Owners of our tank chassis fit their own radio unit and speaker, 100 g together. Design the plate that carries them in the front bay.

It rests on four posts at x −75 and 80, y ±36 (mm from the plate's centre). Two of them, (−75, 36) and (80, −36), have M3 threads. Steel screw tips end 0.5 mm below the posts' tops, near y ±41, and bare circuit boards may lie on the plate. At the posts' height the bay is 96 mm wide and gives 250 mm of length.

The accessories use 2 mm countersunk screws at (37, 28), (58, 28), (110, 26), (81, 8), (89, 3), (68, 2), (70, −5), (41, 3), (21, 3), (72, −18), (80, −24) and (41, −20), put in from above.

Indoor use, some dust; 3,000 a year.

Bare boards above and steel screw tips below call for an insulator, so the plate is phenolic laminate. It is flat, and laser cutting gives the outline and the two 3.6 mm post holes without a tool.

I make it 240 x 92 mm, which covers all four posts and every accessory hole. The thickness follows from the 0.5 mm over the screw tips. With 1 N in the middle of the 155 mm span, 1.5 mm of laminate sags 1 × 155³ / (48 × 8,000 × 26) = 0.4 mm. A much heavier load would rest on the tips, which does no electrical harm.

The twelve accessory holes are drilled at 2.4 mm and countersunk to 4.6 mm from above. The countersink goes 1.1 mm deep and leaves 0.4 mm of straight hole beneath the head.

The part in build123d (millimetres):

```python
"""Mounting plate. The plate for the owner's radio unit and speaker, which lies in the front bay."""

from build123d import *

DOWN = (0, 0, -1)
tray_at, tray_size = (-30, 0, 43.5), (240, 92, 1.5)
tray_screws = ((-105, 36), (50, -36))  # on two of its four posts, in the hull's coordinates, where the plate's centre lies at x = -30
tray_holes = ((37, 28), (58, 28), (110, 26), (81, 8), (89, 3), (68, 2), (70, -5), (41, 3), (21, 3), (72, -18), (80, -24), (41, -20))


def outline(plane, points, rounds=()):
    """A polygon; rounds lists (corner, radius)."""
    with BuildSketch(plane) as sketch:
        Polygon(*points, align=None)
        for corner, radius in rounds:
            fillet(sketch.vertices().sort_by_distance((*corner, 0))[0], radius)
    return sketch.sketch


def section(points, rounds=()):
    """Half of a round piece's section, in (radius, z)."""
    return outline(Plane.XZ, points, rounds)


def oblong(plane, at, size, radius=0):
    with BuildSketch(plane) as sketch, Locations(at):
        RectangleRounded(*size, radius) if radius else Rectangle(*size)
    return sketch.sketch


def hole(at, along, d, depth, **finish):
    return {"at": tuple(at), "along": tuple(along), "d": d, "depth": depth, **finish}


def drilled(holes):
    """The room that the holes take."""
    rooms = []
    for h in holes:
        r, depth = h.get("ream", h["d"]) / 2, h["depth"]
        mouth = [(h["tap"] / 2, -0.5), (h["tap"] / 2, h["tap_depth"]), (r, h["tap_depth"])] if "tap" in h else [(r, -0.5)]
        if "countersink" in h:
            mouth = [(h["countersink"] / 2 + 0.5, -0.5), (r, h["countersink"] / 2 - r)]
        with BuildPart() as room:
            revolve(section([(0, -0.5), *mouth, (r, depth), (0, depth + 0.6 * r)]), Axis.Z)
        rooms.append(Plane(h["at"], z_dir=h["along"]) * room.part)
    return rooms


def tray_drilling():
    return [hole((x, y, tray_size[2]), DOWN, 2.4, 3, countersink=4.6) for x, y in tray_holes]


as_cut = False

with BuildPart() as tray:
    extrude(oblong(Plane.XY, (0, 0), tray_size[:2], 1), tray_size[2])
    with Locations(*((x - tray_at[0], y) for x, y in tray_screws)):
        Hole(1.8)
    if not as_cut:
        add(drilled(tray_drilling()), mode=Mode.SUBTRACT)

result = tray.part
```
